- Holds a springy landing leg inside a drone's hollow arm. The leg must come out for replacement.
- Distances run outward from the aircraft's centre and down from the arm's top.
- Arm inside: 10 mm wide, ceiling at 1 mm. The floor's upper face is at 27.3 mm where it begins, 180 mm out, and at 24.6 mm when 216 mm out.
- Leg: 4 mm carbon rod, sloping 16° down and outward. Its axis is 21.6 mm down at 216 mm out; its inner end is 183 mm out. It leaves through a slot in the floor.
- The floor has a 3.4 mm tool hole, 188.5 mm out.
- Three motor leads, each 2.4 mm thick, pass through the arm at this place.
- Worst landing: 28 N upward on the foot, 391 mm out.
- Outdoors; six a year.

Two passages cross one narrow space: a sloping bore for the rod and a straight way for the leads. Sintered PA12 makes both in one piece, with a wedge shape that follows the arm's sloping floor.

The body is 36 mm long and 9.8 mm wide, and fills the arm from ceiling to floor, so it can't tip. The leads get a channel along the top, 7.4 mm wide and 8.2 mm high, with 1.2 mm side walls.

The rod's bore is 4.2 mm and holds it for 34 mm. The foot's load acts 191 mm outside the bore's middle. Spread along the bore, it peaks at 28 / 34 + 6 × 28 × 191 / 34² = 29 N/mm, or about 7 MPa on the nylon.

A set screw from below keeps the rod in. Its hole meets the rod at a right angle, lines up with the tool hole in the floor, and is widened to 3.5 mm for a threaded insert.

The body slides in from the arm's inner end. The wedge stops it going outward but not back inward, so it's bonded to the arm with epoxy. It must be fitted first: the floor rises 1 in 13.5, so a body 0.1 mm too high stops 1.3 mm short, and the screw can't pass the tool hole. Sintering can err by 0.2 mm or more. Sand the top edges until the two holes line up; if the body is too low, line them up and let the epoxy fill the gap.

The model, in CadQuery:

```python
"""Leg socket."""

import math
import cadquery as cq

LEVEL = 77                                   # top of the arms above the ground
SKIN = 1
M25_CLEAR = 2.9
ARM_KNEE = 180
ARM_TIP = 440
ARM_ROOT_DEPTH = 28.3
ARM_TIP_DEPTH = 9
ARM_TAPER = math.degrees(math.atan2(ARM_ROOT_DEPTH - ARM_TIP_DEPTH, ARM_TIP - ARM_KNEE))
FILL_W = 9.8
FOOT_D, FOOT_R, LEG_D, LEG_L, LEG_SLOPE, LEG_PAST = 30, 391, 4, 220, 13, 6.5
FOOT_Z = FOOT_D / 2 - LEVEL
LEG_SET = 3                                  # the sockets are this much steeper: the weight bends each straight rod up by 9
LEG_SOCKET_L, TUNNEL_W, TUNNEL_H = 36, 7.4, 8.2
LEG_SCREW_UP, LEG_SCREW_L, LEG_INSERT = 25, 10, 5.5   # from the socket's mouth; length; insert from the leg
INSERT_D = 3.5


def cos(a):
    return math.cos(math.radians(a))


def tan(a):
    return math.tan(math.radians(a))


def arm_depth(x):
    return ARM_ROOT_DEPTH - max(x - ARM_KNEE, 0) * tan(ARM_TAPER)


LEG_REACH = FOOT_R - ARM_KNEE - LEG_SOCKET_L
LEG_HELD = LEG_L - LEG_PAST - LEG_REACH / cos(LEG_SLOPE)
LEG_PLACE = cq.Location(
    (FOOT_R - LEG_REACH, 0, FOOT_Z + LEG_REACH * tan(LEG_SLOPE)), (0, 1, 0), LEG_SLOPE + LEG_SET - 90
)
LEG_NIP = LEG_PLACE * cq.Location((-LEG_D / 2, 0, LEG_SCREW_UP), (0, 1, 0), -90)   # where the set screw meets the leg; z runs out to its head

start, end = ARM_KNEE, ARM_KNEE + LEG_SOCKET_L
floor = lambda x: SKIN / cos(ARM_TAPER) - arm_depth(x)

socket = (
    cq.Workplane("XZ")
    .polyline([(start, floor(start)), (end, floor(end)), (end, -SKIN), (start, -SKIN)])
    .close()
    .extrude(FILL_W / 2, both=True)
)
tunnel = (
    cq.Workplane("XY", origin=(start, 0, -SKIN))
    .rect(2 * LEG_SOCKET_L, TUNNEL_W)
    .extrude(-TUNNEL_H)
)
leg_hole = cq.Workplane(cq.Plane(LEG_PLACE)).circle(LEG_D / 2 + 0.1).extrude(LEG_HELD, both=True)

screw_head = cq.Plane(LEG_NIP * cq.Location((0, 0, LEG_SCREW_L)))
insert_hole = cq.Workplane(screw_head).circle(INSERT_D / 2).extrude(LEG_SCREW_L - LEG_INSERT, both=True)
screw_hole = cq.Workplane(screw_head).circle(M25_CLEAR / 2).extrude(LEG_SCREW_L + 1, both=True)

result = socket.cut(tunnel).cut(leg_hole).cut(insert_hole).cut(screw_hole)
```
